The face of a press gauge shows force in two units, read from 1 m. Positions are in mm from the pointer's axis, y upwards; angles run anticlockwise from 3 o'clock.

- Pointer: turns clockwise through 270 degrees for 28 metric tons, from 225 degrees. A stop holds it at 221 degrees when there is no load. Its tip reaches 37 mm.
- Scales: metric to 28, US to 30 tons (0.9072 t each), marked at every ton.
- Supports: M2 threads at (-6.5, 39.5), (6.5, 39.5) and (-14, -35.5).
- The pointer's shaft, 2.3 mm thick here, passes through the centre.
- Surroundings: a window skirt of 49.4 mm inside radius; 95 mm of the face is visible.
- It lies mostly in silicone oil for years, so marks must not wash off.
- 20,000 a year.

Marks that last in oil are best cut, not only printed. I blank the dial from 0.76 mm aluminium, paint it black and engrave through the paint, so the lines show as bright metal.

At 96 mm across it fills the visible 95 mm and stays 1.4 mm inside the window's skirt. The shaft's hole is 6 mm, the screw holes 2.4 mm. A notch in the rim, near the bottom, locates the blank for engraving; it is 1.5 mm deep, so 1 mm of it shows.

The two scales stand back to back. Metric ticks point inwards from an arc of 32.6 mm radius, US ticks outwards from 33.8 mm, so one pointer serves both. A metric ton takes 9.6 degrees, or 5.5 mm of arc. The zero tick is at 221 degrees, where the pointer really rests, so the first division is shorter.

Ordinary ticks are 0.4 mm wide; every fifth and the last are 0.8 mm and longer. A 90 degree point leaves at least 0.36 mm of metal under them.
Without numerals and unit names neither scale can be read, so they are engraved too, 4 mm high (the o, n and s 3 mm). The numerals stand upright at the long ticks, centred on a radius of 23 mm for metric and 43.2 mm for US. There the US ones stay 0.9 mm inside the visible edge and 1 mm off their ticks. "t" is 23 mm and "US tons" 42 mm below the centre. All are made of straight strokes 0.5 mm wide, which a flat-tipped cutter sinks 0.2 mm deep, so 0.56 mm of metal is left under them.

The part in CadQuery (millimetres):

```python
"""Dial."""

import cadquery as cq

M2_CLEAR = 2.4
DIAL_R = 48
DIAL_T = 0.76
DIAL_HOLE = 6
DIAL_SCREWS, POST_AT = [(-6.5, 39.5), (6.5, 39.5)], (-14, -35.5)
INDEX_ANGLE, INDEX_W, INDEX_DEPTH = 262.5, 6, 1.5
SCALE_START, SWEEP, ZERO = 225, 270, 221
TONS = 28
US_TONS = 30
US_TON = 0.9072
FINE_LINE, BOLD_LINE, ARC_LINE = 0.4, 0.8, 0.5  # widths of the 90 degree grooves
METRIC_SCALE, US_SCALE = (32.6, 28.7, 27.4), (33.8, 37.1, 38.4)  # radii of arc, short ticks, long ticks
METRIC_NUMERAL_R, US_NUMERAL_R = 23, 43.2
UNIT_NAMES = [("t", 23, 270), ("US tons", 42, 270)]  # text, radius, angle
LETTER_W, LETTER_H, SMALL_H, LETTER_PITCH = 1.9, 3.5, 2.5, 3.1  # between the middles of strokes
LETTER_LINE, LETTER_DEPTH = 0.5, 0.2
STROKES = {  # both ends (x, y, x, y), in widths and heights of the letter
    "a": (0, 1, 1, 1), "b": (1, 0.5, 1, 1), "c": (1, 0, 1, 0.5), "d": (0, 0, 1, 0),
    "e": (0, 0, 0, 0.5), "f": (0, 0.5, 0, 1), "g": (0, 0.5, 1, 0.5), "i": (0.5, 0, 0.5, 1),
}
LETTERS = {
    "0": "abcdef", "1": "i", "2": "abged", "3": "abgcd", "5": "afgcd", "8": "abcdefg",
    "U": "bcdef", "S": "afgcd", " ": "", "t": "defg", "o": "abcdef", "n": "abcef", "s": "afgcd",
}


def ticks():
    """Both scales, a ton to a division: (angle, radius on the arc, radius at the free end, width)."""
    for (arc, short, long), count, unit in (METRIC_SCALE, TONS, 1), (US_SCALE, US_TONS, US_TON):
        for ton in range(count + 1):
            bold = ton % 5 == 0 or ton == count
            yield min(ZERO, SCALE_START - SWEEP * ton * unit / TONS), arc, long if bold else short, BOLD_LINE if bold else FINE_LINE


def dial_blank():
    index = (
        cq.Workplane("XY")
        .box(2 * INDEX_DEPTH, INDEX_W, DIAL_T, centered=(True, True, False))
        .edges("|Z")
        .fillet(0.5)
        .translate((DIAL_R, 0, 0))
        .rotate((0, 0, 0), (0, 0, 1), INDEX_ANGLE)
    )
    return (
        cq.Workplane("XY")
        .circle(DIAL_R)
        .circle(DIAL_HOLE / 2)
        .pushPoints([*DIAL_SCREWS, POST_AT])
        .circle(M2_CLEAR / 2)
        .extrude(DIAL_T)
        .cut(index)
    )


def groove(length, width):
    """What a 90 degree engraving point cuts along x from the origin, under z = DIAL_T."""
    return (
        cq.Workplane("XY", origin=(0, 0, DIAL_T))
        .center(length / 2, 0)
        .slot2D(abs(length) + width, width)
        .extrude(-width / 2 + 0.01, taper=45)
    )


def labels():
    """Numerals at the long ticks, then the unit names: (text, radius, angle)."""
    for radius, count, unit in (METRIC_NUMERAL_R, TONS, 1), (US_NUMERAL_R, US_TONS, US_TON):
        for ton in (*range(0, count, 5), count):
            yield str(ton), radius, min(ZERO, SCALE_START - SWEEP * ton * unit / TONS)
    yield from UNIT_NAMES


def lettering(text, radius, angle):
    """The strokes of an upright text centred on radius and angle; the flat-tipped cutter rounds their corners."""
    left = -(LETTER_PITCH * (len(text) - 1) + LETTER_W) / 2
    for place, letter in enumerate(text):
        height = SMALL_H if letter in "ons" else LETTER_H
        for x0, y0, x1, y1 in [STROKES[name] for name in LETTERS[letter]]:
            x = left + place * LETTER_PITCH + (x0 + x1) / 2 * LETTER_W
            y = (y0 + y1) / 2 * height - LETTER_H / 2
            yield (
                cq.Workplane("XY")
                .box((x1 - x0) * LETTER_W + LETTER_LINE, (y1 - y0) * height + LETTER_LINE, 2 * LETTER_DEPTH)
                .translate((x, y, DIAL_T))
                .rotate((0, 0, 0), (0, 0, 1), -angle)
                .translate((radius, 0, 0))
                .rotate((0, 0, 0), (0, 0, 1), angle)
                .val()
            )


dial = dial_blank()
for arc in METRIC_SCALE[0], US_SCALE[0]:
    dial = dial.cut(
        cq.Workplane("XZ")
        .polyline([(arc - ARC_LINE / 2, DIAL_T), (arc, DIAL_T - ARC_LINE / 2), (arc + ARC_LINE / 2, DIAL_T)])
        .close()
        .revolve(SWEEP - SCALE_START + ZERO, (0, 0, 0), (0, 1, 0))
        .rotate((0, 0, 0), (0, 0, 1), SCALE_START - SWEEP)
    )

grooves = [
    groove(end - arc, width).translate((arc, 0, 0)).rotate((0, 0, 0), (0, 0, 1), angle).val()
    for angle, arc, end, width in ticks()
]
grooves += [stroke for label in labels() for stroke in lettering(*label)]
result = dial.cut(cq.Workplane("XY").newObject(grooves))
```
